This pinion ends the upright shaft of a toy robot's drive and turns a moulded crown wheel on the axle below. The shaft's last 4 mm are 2 mm thick and knurled, up to a shoulder of 3 mm. The crown wheel has 14 teeth, 1.25 mm high, between 5.0 and 6.3 mm from the axle's centre, and their roots lie in a plane 4.62 mm from the shaft's axis. The axle's centre is 3.6 mm below the end of the shaft. The shaft must turn 1.4 times for each turn of the axle, with up to 45 mN m. When a child lifts the toy, the wheel cage hangs on the pinion by a hub 5.8 mm across. 100,000 a year are wanted.

14/1.4 gives 10 teeth. With module 0.7 the pitch circle is 7 mm across. An unshifted gear with so few teeth would be undercut at the root, so the profile is moved out by 0.4 of a module. The tips then reach a radius of 4.41 mm and clear the crown's roots by 0.2 mm.

At 1 mm radius the torque pulls on the bore with 45 N, and the cage's weight pulls along it. A plastic pinion could creep and work loose there. Free-cutting brass keeps its grip in a bore of 1.98 mm, with 1.9 mm of metal left under the teeth.

The blank is turned and drilled from bar, then hobbed. The hob needs a free way out, so the teeth run the full 4 mm with no flange. Pressed to the shoulder, the pinion fills the shaft's end exactly, and its face, wider than the hub, carries the cage.

CAD program (build123d, mm):

```python
"""Cage pinion."""

import math
from build123d import *

TIGHT_D = 1.98
MODULE, CAGE_MODULE, SHIFT, BACKLASH = 0.5, 0.7, 0.4, 0.1
PINION = 10
CAGE_PINION_H = 4


def gear_face(teeth, shift, module=MODULE):
    """Involute teeth of 20 degrees, the first on +x."""
    angle, pitch = math.radians(20), module * teeth / 2
    base, tip, root = pitch * math.cos(angle), pitch + module * (1 + shift - 0.1 * (shift > 0)), pitch - module * (1.25 - shift)
    involute = lambda r: math.sqrt(max(r / base, 1) ** 2 - 1) - math.acos(min(base / r, 1))
    half = lambda r: (module * (math.pi / 2 + 2 * shift * math.tan(angle)) - BACKLASH / 2) / (2 * pitch) + involute(pitch) - involute(r)
    radii = [max(base, root) + (tip - max(base, root)) * k for k in (0, 0.5, 1)]
    point = lambda r, a: (r * math.cos(a), r * math.sin(a))
    edges = []
    for k in range(teeth):
        a, step = 2 * math.pi * k / teeth, 2 * math.pi / teeth
        for way in (-1, 1):
            edges.append(Edge.make_three_point_arc(*[point(r, a + way * half(r)) for r in radii]))
            if root < base:
                edges.append(Edge.make_line(point(root, a + way * half(base)), point(base, a + way * half(base))))
        edges.append(Edge.make_line(point(tip, a - half(tip)), point(tip, a + half(tip))))
        edges.append(Edge.make_line(point(root, a + half(radii[0])), point(root, a + step - half(radii[0]))))
    return Face(Wire(edges))


with BuildPart() as pinion:
    extrude(gear_face(PINION, SHIFT, CAGE_MODULE), CAGE_PINION_H, dir=(0, 0, 1))
    Hole(TIGHT_D / 2)

result = pinion.part
```
